Two level plates stick out from the front wall of a mobile robot, one above the other. The upper one carries a sensor. Each needs a support on the wall to which it can be screwed from above and taken off again.

Datum: the wall's front face, its centre line, and the plate's underside.
- Wall: flat 3 mm mild steel, 430 mm wide, part of a welded body.
- Plate: 426 mm wide, reaching up to 90 mm ahead of the wall, with two 5.5 mm holes for M5 screws, 174 mm to either side and 20 mm ahead.
- Load: a 1 kg plate and a 2 kg sensor about 62 mm ahead of the wall.
- There is no room for a spanner under the plate.
- Used in dry labs and on paved yards. 60 a year.

An angle along the wall gives the plate a long, level seat. I make it from 3 mm S235, laser cut and bent once, because it is welded to a mild steel wall and needs two exact holes. It is 380 mm long, which leaves 16 mm from each screw's centre to the end.

The level leg reaches 31.5 mm from the wall, so the screws at 20 mm fall well inside it. The other leg runs 30 mm down the wall for the weld. Plate and sensor bend the angle with about 20 N × 62 mm + 10 N × 40 mm = 1.6 N m, or 3 MPa over its length.

With no room for a spanner, the holes are 6.4 mm and take pressed-in M5 clinch nuts, so the plate comes off with one key from above. The ledge is powder coated together with the welded body.

CAD program (CadQuery, mm):

```python
"""Ledge. The wall's front face is at y = -138, and ahead of it is -Y; x = 0 is its centre line, and z = 0 the plate's underside."""

import cadquery as cq

MIDDLE_Y = 240
TUB_W = 430
TUB_L = 750
TUB_T = 3
TUB_FRONT = MIDDLE_Y - TUB_L / 2 - TUB_T
NOSE_SCREWS = [(-174, -158), (174, -158)]
LEDGE_T = 3
LEDGE_W = 30
CLINCH_HOLE = {4: 5.4, 5: 6.4}

back = TUB_FRONT - LEDGE_T / 2
bend = 2 * LEDGE_T  # outer radius; the inner one is the sheet's thickness

ledge = (
    cq.Workplane("YZ")
    .moveTo(back - LEDGE_W, 0)
    .lineTo(TUB_FRONT - bend, 0)
    .tangentArcPoint((bend, -bend))
    .lineTo(TUB_FRONT, -LEDGE_W)
    .lineTo(TUB_FRONT - LEDGE_T, -LEDGE_W)
    .lineTo(TUB_FRONT - LEDGE_T, -bend)
    .tangentArcPoint((-LEDGE_T, LEDGE_T))
    .lineTo(back - LEDGE_W, -LEDGE_T)
    .close()
    .extrude((TUB_W - 50) / 2, both=True)
)
holes = (
    cq.Workplane("XY")
    .pushPoints(NOSE_SCREWS)
    .circle(CLINCH_HOLE[5] / 2)
    .extrude(-LEDGE_T)
)

result = ledge.cut(holes)
```
